Two of these go into each servo, 60,000 a year, to support the upper ends of a fixed 2 mm steel pin and of a 2.00 mm shaft turning at up to 1,140 rpm. Each sits in a blind round seat in glass-filled nylon, 5.95 mm across and 2.4 mm deep from the cover's inner face. The pin pushes sideways with about 420 N for the seconds of a stall. Gears with root diameters of 4.2 and 2.96 mm end 0.3 mm below that inner face and may float up against the bush; a wide wheel round the larger one must not rub.

On the nylon alone a 2 mm pin would press with at least 420 / (2 × 2.4) = 87 MPa. A 6 mm bush brings that down to 29 MPa. Phosphor bronze also gives the turning shaft a greased bearing surface, with 0.02 mm of play in the 2.02 mm bore.

It is turned from hard-drawn bar, reamed to 1.9 mm and parted off. The rim is knurled so that it bites into the moulded seat and cannot creep round or out. Once pressed in, the two bushes are reamed again, to 2.02 mm, in a jig that guides the reamer and locates on the cover's bearing seat. The 0.12 mm left for this brings both bores in line with pin and shaft, even from 0.06 mm off centre.

The thrust face is a raised land 3 mm across and 0.15 mm high. It meets the gears near the bore, close to the smaller one's root diameter, and holds the wide wheel off the rest of the bush. It leaves 0.15 mm of end play. A countersink in that face guides pin and shaft in when the cover comes down over both at once.

The part in build123d (millimetres):

```python
"""Pin bush. Origin: the middle of the face that seats in the top case. The rim is drawn plain; its knurl measures 6.15 across the crests. The bore is drawn as finished in the top case; before pressing it measures 1.9. The shaft enters through the thrust face."""

from build123d import *

ON_BASE = (Align.CENTER, Align.CENTER, Align.MIN)
EDGE = 0.15  # small broken edges
BUSH_D = 6
BUSH_BORE = 2.02
BUSH_L = 2.4
THRUST_D, THRUST_H = 3, 0.15  # the bush's raised face, which meets the gears near the bore

with BuildPart() as bush:
    Cylinder(BUSH_D / 2, BUSH_L, align=ON_BASE)
    Cylinder(THRUST_D / 2, BUSH_L + THRUST_H, align=ON_BASE)
    with Locations((0, 0, BUSH_L + THRUST_H)):
        CounterSinkHole(BUSH_BORE / 2, BUSH_BORE / 2 + EDGE, BUSH_L + THRUST_H, 90)

result = bush.part
```
